- The outer half of a toy dinosaur's right hand. It is posed by a child, looks like a claw and doesn't grip.
- Datum: the wrist axis and the hand's middle plane, where the inner half joins.
- The hand straddles the forearm's eye: 9.4 mm across, 6.4 thick, centred on the plane, with a 5.3 mm bore.
- On the outer side a rubber ring, 5 inside and 1 thick, lies in a groove whose floor is 2.67 from the plane. It must be squeezed to 0.78 to hold the pose.
- The inner half's cheek is 3.23 inward. A 2.2 mm thread-forming screw comes through it on the axis and ends 3.27 outward.
- The inner half also has a 1.9 mm hole, 2.4 deep, 20.2 ahead of the wrist and 3.6 below.
- Swing is 45 degrees each way, to stops on the forearm. Going up, the slot's slanting top face meets the upright front of a lug, which lies over the axis and ends 5.5 above it. Going down, the hand's underside lands on a seat 5.55 from the axis.
- Load: a pull of 20 N down on the outer face at the knuckle, 9.5 ahead of the wrist and 1 above.

Pivot, fastening and friction all meet on the wrist axis, so I make the pivot part of this half. A 4.8 mm pin crosses the forearm's eye and ends on the inner half's cheek, 3.23 mm past the plane. The screw comes up its middle with 6.5 mm of hold. The pull swings the hand down onto the forearm's seat, and pin and seat together carry it into the forearm.

The cheek stands at 2.67 + 0.78 = 3.45 mm, so closing the hand sets the ring's squeeze, and no worker has to adjust it.

One screw alone would let the halves twist, so a 1.8 mm peg near the fingertips enters the inner half's hole.

The piece is moulded ABS. A pocket hollows the hand, to avoid sink marks. It leaves an outer wall of 2.3 mm over the fingers, thinning to 1.6 where they taper, 2.9 under the raised knuckle and 1.7 beside it. If it stopped just below the knuckle, the palm would be solid for 4 mm and the fingers for about 5.5, and both would sink. So it runs on down into them, with side walls of 1.7 to 2 mm, and 0.5 more along the raised middle finger. A 2 mm rib across the fingers carries the peg. Below the rib a second pocket, 3.1 mm deep, hollows the fingertips and leaves an outer wall of 1.7 to 2.5 mm. The fingers narrow toward their tips and the middle one stands 0.5 mm proud, which reads as a claw without thin separate fingers to snap.

CAD program (CadQuery, mm):

```python
"""Claw right outer."""

import math
import cadquery as cq

THIN_WALL = 1.5
DRAFT = 1.0
RIB_DRAFT = 0.6
FAR = 42  # beyond the skin of every half
RUN = 0.25  # play between the outer cheek and the forearm's eye
PILOT_D = 1.75
WRIST_HALF = 3.2
WRIST_PIN_D = 4.8
HAND = [(5.4, -5.4, 5.3), (5.4, 5.4, 5.3), (-14, 5.5), (-14, -5, 1)]  # from the wrist
FINGERS = [(-11.5, 6.2, 1), (-18, 5.6, 3), (-22.3, 0.5, 4), (-23.3, -9, 0.8), (-19.3, -9, 0.8), (-16.5, -3), (-11.5, -2, 1)]
HAND_HALF, FINGER_HALF, KNUCKLE = 6.4, (7.0, 4.2), (-9.5, 1)
HAND_PEG = (-20.2, -3.6)
# the outer half's runs down into the palm, and into the fingers as far as the rib that carries the peg
POCKET = [(-7.5, 3.8, 0.5), (-17.2, 4, 2), (-20.4, 0, 1), (-20.9, -2.6, 0.5), (-18.2, -2.6, 0.5), (-17.7, -1.4), (-14, -0.7), (-12.2, -1.1),
          (-12.2, -3.3, 0.5), (-9.4, -3.3, 0.5), (-8.5, -1.8, 0.5)]
TIP_POCKET = [(-21.1, -4.6, 0.3), (-21.4, -7.2, 0.3), (-20.4, -7.2, 0.3), (-19.2, -4.6, 0.3)]  # below that rib


def outline(corners, x=0.0, grow=0.0):
    """A side view through corners (y, z) or (y, z, radius) at x, grown all round."""
    points = [cq.Vector(x, *c[:2]) for c in corners]
    sense = math.copysign(1, sum(p.cross(q).x for p, q in zip(points, points[1:] + points[:1])))
    runs = []
    for k, (corner, point) in enumerate(zip(corners, points)):
        into, out = (point - points[k - 1]).normalized(), (points[(k + 1) % len(points)] - point).normalized()
        normals = [way.cross(cq.Vector(sense, 0, 0)) for way in (into, out)]
        point = point + (normals[0] + normals[1]) * (grow / (1 + into.dot(out)))
        radius = max(corner[2] + grow * math.copysign(1, sense * into.cross(out).x), 0.05) if len(corner) > 2 else 0
        turn = into.getAngle(out) / 2
        middle = point + (out - into).normalized() * (radius * (1 / math.cos(turn) - 1)) if radius else point
        runs.append((point - into * (radius * math.tan(turn)), middle, point + out * (radius * math.tan(turn)), radius))
    edges = []
    for (start, middle, end, radius), following in zip(runs, runs[1:] + runs[:1]):
        if radius:
            edges.append(cq.Edge.makeThreePointArc(start, middle, end))
        edges.append(cq.Edge.makeLine(end, following[0]))
    return cq.Wire.assembleEdges(edges)


def prism(corners, x0, x1, draft=DRAFT, grow=0.0):
    """A side view drawn from x0, where it has its size, to x1; it narrows by the draft, or widens if that is negative."""
    lean = abs(x1 - x0) * math.tan(math.radians(draft))
    return cq.Workplane(obj=cq.Solid.makeLoft([outline(corners, x0, grow), outline(corners, x1, grow - lean)], True))


def bevelled(corners, x0, x1, bevel, grow=0.0):
    """A drafted prism from x0 to x1 whose far edge is bevelled."""
    lean = (x1 - bevel - x0) * math.tan(math.radians(DRAFT))
    sections = [outline(corners, x0, grow), outline(corners, x1 - bevel, grow - lean), outline(corners, x1, grow - lean - bevel)]
    return cq.Workplane(obj=cq.Solid.makeLoft(sections, True))


def turned(profile, at):
    """A profile of (x, radius) revolved about the line along x through (y, z)."""
    plane = cq.Plane(origin=(0, *at), xDir=(1, 0, 0), normal=(0, -0.8, 0.6))
    return cq.Workplane(plane).polyline(profile).close().revolve(360, (0, 0), (1, 0))


def peg(at, d, x0, x1, draft=DRAFT):
    """A round boss or hole along x at (y, z), d across at x0, narrowing toward x1 by the draft."""
    far_r = d / 2 - abs(x1 - x0) * math.tan(math.radians(draft))
    return turned([(x0, 0), (x0, d / 2), (x1, far_r), (x1, 0)], at)


def pilot(at, mouth, bottom, d=PILOT_D):
    """The hole that a screw forms its thread in, or that takes a peg, with a lead-in at its mouth."""
    way, r = math.copysign(1, bottom - mouth), d / 2
    narrow = r - abs(bottom - mouth) * math.tan(math.radians(RIB_DRAFT))
    return turned([(mouth - 0.3 * way, 0), (mouth - 0.3 * way, r + 0.45), (mouth + 0.3 * way, r), (bottom, narrow), (bottom, 0)], at)


CHEEK_X = {"outer": WRIST_HALF + RUN, "inner": WRIST_HALF + 0.03}  # the ring draws the inner cheek against the forearm

# About the wrist. Its cheeks lie on both sides of the forearm's eye.
(wide, narrow), cheek, pin_end = FINGER_HALF, CHEEK_X["outer"], -CHEEK_X["inner"]

slope = (
    cq.Workplane("XZ")
    .polyline([(wide + 0.6, 1), (narrow - 0.6, -11), (20, -11), (20, 1)])
    .close()
    .extrude(40)
)
fingers = (
    bevelled(FINGERS, 0, wide, 0.4)
    .cut(slope)
    .union(prism(FINGERS, 0, 2.2, grow=0.5))  # the middle finger stands proud
)

outside = bevelled(HAND, 0, HAND_HALF, 0.5).union(fingers)
for at, r, high in (((0, 0), 4.6, 0.6), (KNUCKLE, 2.8, 1.2)):
    outside = outside.union(
        turned([(HAND_HALF - 1, 0), (HAND_HALF - 1, r), (HAND_HALF + high - 0.3, r - 0.05), (HAND_HALF + high, r - 0.35), (HAND_HALF + high, 0)], at)
    )
outside = (
    outside
    .union(peg((0, 0), WRIST_PIN_D + 1, pin_end, 0.5, 0))
    .union(peg(HAND_PEG, 1.8, -2, 0.5, 0))
)

room = (
    prism([(9, -9), (9, 9), (-9, 9), (-3.5, 3.5), (-5.2, 1.2), (-5.2, -0.5), (-11, -9)], pin_end - 1, cheek, RIB_DRAFT, grow=0.08)
    .union(prism(POCKET, -1, HAND_HALF - THIN_WALL - 0.2))
    .cut(peg((0, 0), WRIST_PIN_D, pin_end, FAR, -RIB_DRAFT))
    .union(pilot((0, 0), pin_end, HAND_HALF - 1.2))
    .union(prism(TIP_POCKET, -1, narrow - 1.1))  # shallower, as the fingers narrow here
)

result = outside.cut(room).mirror("YZ")
```
